- Backbone of a mower's cutting deck: it joins two cutter motors, a guard and the bracket on which the deck hangs.
- Datum: midway between the spindles, on the guard's top face; x right, y forward, z up, in mm.
- Spindles at (86, -36) and (-86, 36). Everything about the second is the first turned by 180°.
- Motors: 52 across, 40 high, 440 g, standing upright with their faces at most 4 above the datum. Each has a 22 mm collar, 2 high, and four M3 threads on a 42 circle. Its shaft runs in sealed bearings.
- A separate cap closes each motor in from above. Its flat rim lies just over z = 24.5, with screws at (0, -37) and (±27, 42) from the spindle. Its cable leaves ahead of the motor.
- Guard: screws from below at (44, -68), (118, -70), (114, 24) and their opposites.
- Bracket: seat at z = 14.5, screws at (±26, -0.3) and (±26, 17.7).
- Load: 150 N rearward at the guard's rim, 26.5 below the datum.
- Wet grass, hose. 30,000 a year.

Water must not reach the motors, so each stands in a cup moulded in one piece with the plate. Only its top needs a gasket. Below, the motor sits on an O-ring of 48 × 1.5 mm in a 1.15 mm groove, squeezed by 23 %. The ring lies outside the four screws and so seals their holes too. At the shaft, only the motor's own sealed bearing holds the water back. Its seal is made for splashes, not for a hose, and a hot motor that is hosed cold sucks at it. So a warm motor in a trial cup must be hosed from below and then opened, before the mould is made; if it is wet inside, the motor needs a lip seal on its shaft.

Glass-filled PP resists water and is stiff enough for a 3.5 mm plate with 3.6 mm cup walls. One injection moulding holds both spindles in place.

A push of 150 N at the rim, 41 mm below the bracket's seat, makes 6.15 N m. The bracket's screws lie 18 mm apart, so two of them pull with about 170 N each. They sit in tall bosses, and ribs 2.2 mm thick tie the middle to both cups, one to each. The rib at y = -12 meets the right cup where its wall curves away, so it runs on to x = 55, inside the wall. If it ended at x = 53, it would join with only about half its thickness, beside a notch up to 0.5 mm wide. Bosses for the guard's screws have holes 11.5 mm deep from below.

CAD program (CadQuery, mm):

```python
"""Motor carrier. x and y start at the brief's datum, but z is measured from the ground: the datum lies at z = 80.5."""

import math
import cadquery as cq

DRAFT = 1.0
FINE = 0.6
FLOOR_R = 1.2
RIB_ROOT = 0.8
PILOT = {2.2: 1.8, 2.9: 2.4, 3.5: 2.9, 4.2: 3.5}  # mouths of the cored holes for thread-forming screws
CLEAR = {2.2: 2.6, 2.9: 3.3, 3.5: 4.0, 4.2: 4.8, 3: 3.4, 4: 4.5, 5: 5.5}
BOSS = {2.2: 5.0, 2.9: 6.2, 3.5: 7.4, 4.2: 8.6}
MOTOR_SEAL = (48, 1.5)
SEAL_DEPTH = 1.15
CUT_Z = 60
LEVEL_CUT = 75
LINK_Y = -62
LINK_Z = 128
LINK_L = 160
DECK_Y, SPINDLE = -230, (86, -36)
CARRIER_Z = 80.5
CUP_TOP = 105
CUTTER_PCD = 42
CUP_LEAD, SHIELD_SCREWS = 45, [(44, -68), (118, -70), (114, 24)]
BRACKET_SCREWS = (26, 9)
DECK_BRACKET_Z = 95


def tan(degrees):
    return math.tan(math.radians(degrees))


def polar(radius, degrees, x=0, y=0):
    return x + radius * math.cos(math.radians(degrees)), y + radius * math.sin(math.radians(degrees))


def circle_of(count, radius, start=0, x=0, y=0):
    return [polar(radius, start + 360 * k / count, x, y) for k in range(count)]


def both(points):
    """The points and their mirror images in x."""
    return [(side * p[0], *p[1:]) for p in points for side in ((1, -1) if p[0] else (1,))]


def outline(corners, z, grow=0):
    """The polygon at z whose corners (x, y, radius) are rounded, its sides moved outward by grow."""
    arcs = []
    for before, (x, y, r), after in zip(corners[-1:] + corners[:-1], corners, corners[1:] + corners[:1]):
        at = cq.Vector(x, y)
        u = (cq.Vector(*before[:2]) - at).normalized()
        v = (cq.Vector(*after[:2]) - at).normalized()
        half = u.getAngle(v) / 2
        inward = (u + v).normalized()
        centre = at + inward * (r / math.sin(half))
        start, end = at + u * (r / math.tan(half)), at + v * (r / math.tan(half))
        arcs.append([centre + way.normalized() * (r + grow) for way in (start - centre, inward * -1, end - centre)])
    sketch = cq.Workplane(origin=(0, 0, z)).moveTo(arcs[-1][2].x, arcs[-1][2].y)
    for start, middle, end in arcs:
        sketch = sketch.lineTo(start.x, start.y).threePointArc((middle.x, middle.y), (end.x, end.y))
    return sketch.close()


def pegs(points, d, z0, z1, draft):
    """Rounds of diameter d at z0 that narrow by the draft toward z1."""
    high = abs(z1 - z0)
    radii = [d / 2, d / 2 - high * tan(draft)]
    if z1 < z0:
        radii.reverse()
    cone = cq.Solid.makeCone(radii[0], radii[1], high)
    return (
        cq.Workplane(origin=(0, 0, min(z0, z1)))
        .pushPoints([p[:2] for p in points])
        .eachpoint(lambda loc: cone.moved(loc), True)
    )


def bosses(points, d, tip, root):
    """Bosses of diameter d at their tips, which widen toward their roots."""
    return pegs(points, d, tip, root, -FINE)


def pilots(points, screw, mouth, floor):
    return pegs(points, PILOT[screw], mouth, floor, FINE)


def four(x, y, middle=0):
    return both([(x, middle + y), (x, middle - y)])


def link_angle(cut):
    """How far the links slope down toward the deck at that cut height."""
    return math.degrees(math.asin((LEVEL_CUT - cut) / LINK_L))


LINK_ANGLE = link_angle(CUT_Z)
DECK_PIVOT = polar(LINK_L, 180 + LINK_ANGLE, LINK_Y, LINK_Z)


def paired(points):
    """The points, and the same turned half round the middle of the deck."""
    return [(way * p[0], way * p[1], *p[2:]) for way in (1, -1) for p in points]


def at_spindle(points):
    return [(SPINDLE[0] + p[0], SPINDLE[1] + p[1], *p[2:]) for p in points]


CUP = [(34, -34, 33), (34, 22, 20), (14, CUP_LEAD + 16, 12), (-14, CUP_LEAD + 16, 12), (-34, 22, 20), (-34, -34, 33)]
CUP_SCREWS = [(0, -37), *both([(27, 42)])]
MOTOR_Z = CARRIER_Z + 3.5
DECK_BRACKET_SCREWS = four(*BRACKET_SCREWS, DECK_PIVOT[0] - DECK_Y)

plate = [(36, -80, 8), (126, -80, 10), (126, 32, 10)]
cups = [at_spindle(CUP), [(-x, -y, r) for x, y, r in at_spindle(CUP)]]
base = outline(paired(plate), CARRIER_Z).extrude(MOTOR_Z - CARRIER_Z, taper=DRAFT)

# the plate with its ribs and the bosses for the deck bracket
ribbed = base
rib_high = 9
rib_grow = 2 * rib_high * tan(FINE)
# the first rib runs 2 further to the right, into the cup's wall, which curves away there
for x, y, wide, long in [
    (1, -12, 108, 2.2),
    (0, 26, 106, 2.2),
    (BRACKET_SCREWS[0], 8, 2.2, 70),
    (-BRACKET_SCREWS[0], 8, 2.2, 70),
]:
    ribbed = ribbed.union(
        cq.Workplane(origin=(x, y, MOTOR_Z - 1))
        .rect(wide + rib_grow, long + rib_grow)
        .extrude(rib_high, taper=FINE)
    )
ribbed = ribbed.union(bosses(DECK_BRACKET_SCREWS, BOSS[3.5], DECK_BRACKET_Z, MOTOR_Z - 1))
ribbed = ribbed.edges(
    cq.selectors.BoxSelector((-60, -45, MOTOR_Z - 0.1), (60, 45, MOTOR_Z + 0.1))
).fillet(RIB_ROOT)

# the plate with its cups and their bosses
carrier = base
cup_high = CUP_TOP - CARRIER_Z - 1
for cup in cups:
    carrier = carrier.union(outline(cup, CARRIER_Z + 1, cup_high * tan(FINE)).extrude(cup_high, taper=FINE))
cup_screws = paired(at_spindle(CUP_SCREWS))
carrier = carrier.union(bosses(cup_screws, BOSS[3.5] + 1.6, CUP_TOP, MOTOR_Z - 1))
carrier = carrier.union(bosses(paired(SHIELD_SCREWS), BOSS[3.5], CARRIER_Z + 13.5, MOTOR_Z - 1))

# round the roots on the plate and the corners between the cups and their bosses
floor = carrier.faces(cq.selectors.NearestToPointSelector((0, 0, MOTOR_Z))).val()
roots = [edge for wire in floor.innerWires() for edge in wire.Edges()]
corners = carrier.edges().filter(
    lambda e: e.geomType() != "LINE"
    and e.BoundingBox().zlen > 10
    and any(math.hypot(e.Center().x - x, e.Center().y - y) < 6 for x, y in cup_screws)
).vals()
carrier = carrier.newObject(roots + corners).fillet(RIB_ROOT)

carrier = carrier.union(ribbed)
for cup in cups:
    carrier = carrier.cut(
        outline(cup, CUP_TOP, -3.6)
        .extrude(CUP_TOP - MOTOR_Z, taper=FINE)
        .faces(">Z")
        .edges()
        .fillet(FLOOR_R)
        .mirror("XY", (0, 0, CUP_TOP))
    )

# spindle bores, grooves for the O-rings (bore, cord) and motor screws
motor_face = cq.Workplane(origin=(0, 0, MOTOR_Z))
bore, cord = MOTOR_SEAL
carrier = (
    carrier.copyWorkplane(motor_face)
    .pushPoints(paired([SPINDLE]))
    .circle(22.2 / 2)
    .cutThruAll()
    .copyWorkplane(motor_face)
    .pushPoints(paired([SPINDLE]))
    .circle(bore / 2 + cord + 0.35)
    .circle(bore / 2 - 0.1)
    .cutBlind(-SEAL_DEPTH)
    .copyWorkplane(motor_face)
    .pushPoints(paired(circle_of(4, CUTTER_PCD / 2, 45, *SPINDLE)))
    .circle(CLEAR[3] / 2)
    .cutThruAll()
)

carrier = carrier.cut(pilots(cup_screws, 3.5, CUP_TOP, MOTOR_Z))
carrier = carrier.cut(pilots(paired(SHIELD_SCREWS), 3.5, CARRIER_Z, CARRIER_Z + 11.5))
carrier = carrier.cut(pilots(DECK_BRACKET_SCREWS, 3.5, DECK_BRACKET_Z, CARRIER_Z + 2))

result = carrier
```
